At the end of a drone's arm, a 40 mm carbon tube must carry a motor with its speed controller. Take the rotor's axis and the tube's axis as datum, x outward; the tube ends at x = 18. A 3 mm plate lies on top of our piece, with M3 screws at (-81, ±26.5). The motor stands on it, pulled down from below by M4 screws at (±22, ±27). The controller, 74 × 38 × 19 mm, hangs under the plate, centred at x = -41. Leads come up out of the tube to it, and three more rise to the motor at x = 31. A lamp with a 39.9 mm spigot, 11 mm long, closes the outer end. On the -y side the tube has a 3.1 mm hole at x = -7 and the spigot one at x = 43, each for the tip of an M3 screw. The rotor lifts with 285 N and twists with 12 N m. Volume is 800 a year.

Clamp ring and controller housing have the same section along the arm, so one 6061 extrusion gives both, and 800 a year carries the die. It is sawn to 137 mm and milled.

The ring comes with a 39.2 mm core and is bored to 40.1, because an extruded bore isn't true enough for a carbon tube. It is slit afterwards, and three M4 screws through its lug close it over 70 mm of tube. An M3 screw's tip in the tube's wall keeps the rotor upright. The ring runs on to x = 50 and takes the lamp's spigot there.

Above it is a box 63 mm wide with a pocket 21 mm deep, 2 mm more than the controller needs. Nearly 3 mm of metal stays between pocket and bore. A window at x = 29 passes the leads. Inboard of x = -52 the ring is cut away, which saves weight.

The part in CadQuery (millimetres):

```python
"""Motor mount."""

import math
import cadquery as cq

SIDES = (-1, 1)
CLEAR = {3: 3.4, 4: 4.5, 5: 5.5, 6: 6.6}  # clearance holes, ISO 273 medium
PITCH = {3: 0.5, 4: 0.7, 5: 0.8, 6: 1}


def four(x, y):
    return [(i * x, k * y) for i in SIDES for k in SIDES]


TAP_DEPTH = 10  # full thread in blind holes
MOUNT_X, MOUNT_W, MOUNT_Z, MOUNT_CORNER = (-87, 50), 63, (19, 44), 5
RING_X, RING_D, RING_BORE = -52, 46.5, 40.1
LUG_W, LUG_Z, SLIT = 18, -31, 2
CLAMP_SCREWS_X, CLAMP_SCREW_Z = (-44, -17, 10), -26
LOCATOR_X = -7
LENS_SCREW_Z = -7
RING_SCREWS_X = (LOCATOR_X, MOUNT_X[1] + LENS_SCREW_Z)
RING_WINDOW_X, RING_WINDOW = -27, (16, 6)
MOUNT_SLOT, MOUNT_SLOT_Z = (12, 2.5, 1), 23  # a shallow slot in each flank, over the ring's window
ESC_POCKET, ESC_POCKET_X, ESC_FLOOR = (126, 44, 6.5), -19, 23
MOUNT_BAYS, MOUNT_BAY_W = ((-51.5, 46), (0, 32), (36.5, 17)), 58  # middle and length of the pocket's bays between the screws
LEAD_WINDOW, LEAD_WINDOW_X = (26, 24, 6.5), 29
SEAT_TAP = 9
SEAT_SCREWS = [(-81, s * 26.5) for s in SIDES]
MOTOR_SCREWS = four(22, 27)


def drill(plane, spots, d, depth):
    """Holes of one size, going in against the plane's normal."""
    return plane.pushPoints(spots).circle(d / 2).extrude(-depth, combine=False)


def tapped(plane, spots, d, depth=TAP_DEPTH):
    """Blind tapped holes: the thread, and the tap drill's run on past it."""
    return drill(plane, spots, d, depth).union(drill(plane, spots, d - PITCH[d], depth + 3 * PITCH[d]))


def mount_section(bore=RING_BORE):
    """The extruded section, in y and z: a box over a ring with a lug, which is slit afterwards."""
    length = MOUNT_X[1] - MOUNT_X[0]
    start = cq.Workplane("YZ", origin=(MOUNT_X[0], 0, 0))
    plate = start.center(0, sum(MOUNT_Z) / 2).rect(MOUNT_W, MOUNT_Z[1] - MOUNT_Z[0]).extrude(length, combine=False)
    lug = start.center(0, LUG_Z / 2).rect(LUG_W, -LUG_Z).extrude(length, combine=False)
    ring = start.circle(RING_D / 2).extrude(length, combine=False)
    body = plate.edges("|X").fillet(1).union(ring).union(lug.edges("|X").fillet(1))
    body = (
        body.edges("|X")
        .filter(lambda e: abs(math.hypot(e.Center().y, e.Center().z) - RING_D / 2) < 0.01 and abs(e.Center().y) < RING_D / 3)
        .fillet(1)
    )
    return body.cut(start.circle(bore / 2).extrude(length, combine=False))


def pocket(plane, x, length, width, radius, depth):
    """A pocket with round corners, going in against the plane's normal."""
    return plane.pushPoints([(x, 0)]).rect(length, width).extrude(-depth, combine=False).edges("|Z").fillet(radius)


def mount_outline():
    """From above; the 3 mm plate on top has it too."""
    return (
        cq.Workplane("XY")
        .box(MOUNT_X[1] - MOUNT_X[0], MOUNT_W, 2 * MOUNT_Z[1])
        .edges("|Z")
        .chamfer(MOUNT_CORNER)
        .translate((sum(MOUNT_X) / 2, 0, 0))
    )


top = cq.Workplane("XY", origin=(0, 0, MOUNT_Z[1]))
clamps = [(x, CLAMP_SCREW_Z) for x in CLAMP_SCREWS_X]

mount = mount_section().intersect(mount_outline())
mount = mount.cut(
    cq.Workplane("XY").box(50, MOUNT_W, 60).translate((RING_X - 50 / 2, 0, MOUNT_Z[0] - 60 / 2))
)
mount = mount.cut(cq.Workplane("XY").box(-2 * MOUNT_X[0], SLIT, -LUG_Z).translate((0, 0, LUG_Z / 2)))

mount = mount.cut(pocket(top, ESC_POCKET_X, *ESC_POCKET, MOUNT_Z[1] - ESC_FLOOR))
for x, length in MOUNT_BAYS:
    mount = mount.cut(pocket(top, x, length, MOUNT_BAY_W, ESC_POCKET[2], MOUNT_Z[1] - ESC_FLOOR))
mount = mount.cut(pocket(top, LEAD_WINDOW_X, *LEAD_WINDOW, MOUNT_Z[1]))

mount = mount.cut(
    cq.Workplane("XZ").center(RING_WINDOW_X, 0).slot2D(*RING_WINDOW, 90).extrude(RING_D, both=True)
)
for s in SIDES:
    mount = mount.cut(
        cq.Workplane("XZ", origin=(0, -s * MOUNT_W / 2, 0))
        .center(RING_WINDOW_X, MOUNT_SLOT_Z)
        .slot2D(*MOUNT_SLOT[:2])
        .extrude(-s * MOUNT_SLOT[2])
    )

mount = mount.cut(drill(top, MOTOR_SCREWS, CLEAR[4], MOUNT_Z[1] - MOUNT_Z[0]))
mount = mount.cut(tapped(top, SEAT_SCREWS, 3, SEAT_TAP))
mount = mount.cut(drill(cq.Workplane("XZ", origin=(0, -LUG_W / 2, 0)), clamps, CLEAR[4], LUG_W / 2))
mount = mount.cut(drill(cq.Workplane("XZ"), clamps, 4, LUG_W / 2))
mount = mount.cut(drill(cq.Workplane("XZ", origin=(0, -RING_D / 2, 0)), [(x, 0) for x in RING_SCREWS_X], 3, 5))

result = mount
```
